Cables enter a robot's elbow through a die-cast cup that is screwed into a milled recess. The joint between the two needs a seal against coolant spray and splashed oil.

Take the recess's lower left corner, before rounding, as datum. Its corners are (0, 0), (190, 0), (190, 112) and (38, 90), each rounded to 24 mm. The land to seal on is about 11 mm wide, all round, inside that edge. The cup's flange covers it with 0.5 mm of play at the edge, and the cup's body begins 13 mm in.

Six M5 screws pass through at (36, 6), (92, 6), (166, 6), (164, 102), (112, 94.5) and (60, 87). The cup is taken out when the cables are changed. 1,500 pieces a year.

NBR stands both coolant and oil. A 1 mm sheet, squeezed to 0.8 mm, is soft enough to fill the marks of a milled land and a die-cast flange. A flat ring like this is cut in one stroke on a steel-rule die.

The outer edge keeps 0.5 mm from the recess, like the flange. The inner edge lies 12 mm in, so the ring covers the whole land and still stays 1 mm clear of the cup's body.

That makes a band 11.5 mm wide. The screw holes are 5.5 mm and sit near its middle, with about 3 mm of rubber on either side. The recess's edge locates the ring while the cup goes in, and the screws then pass through the holes. It should be renewed whenever the cup comes out.

The part in OpenSCAD (millimetres):

```openscad
// Entry gasket. The brief's datum, the recess's lower left corner before rounding, lies at (-52, -210) here.

$fn = 96;

GASKET = 1;
ENTRY_CORNERS = [[-52, -210], [138, -210], [138, -98], [-14, -120]];
ENTRY_LEDGE = 12;
ENTRY_BOLTS = [[-16, -204], [40, -204], [114, -204], [112, -108], [60, -115.5], [8, -123]];
ENTRY_RADIUS = 24;

module discs(d, points) {
    for (p = points)
        translate(p) circle(d = d);
}

module entry_outline(inset = 0) {
    offset(r = ENTRY_RADIUS - inset)
        offset(delta = -ENTRY_RADIUS)
            polygon(ENTRY_CORNERS);
}

linear_extrude(GASKET)
    difference() {
        entry_outline(0.5);
        entry_outline(ENTRY_LEDGE);
        discs(5.5, ENTRY_BOLTS);
    }
```
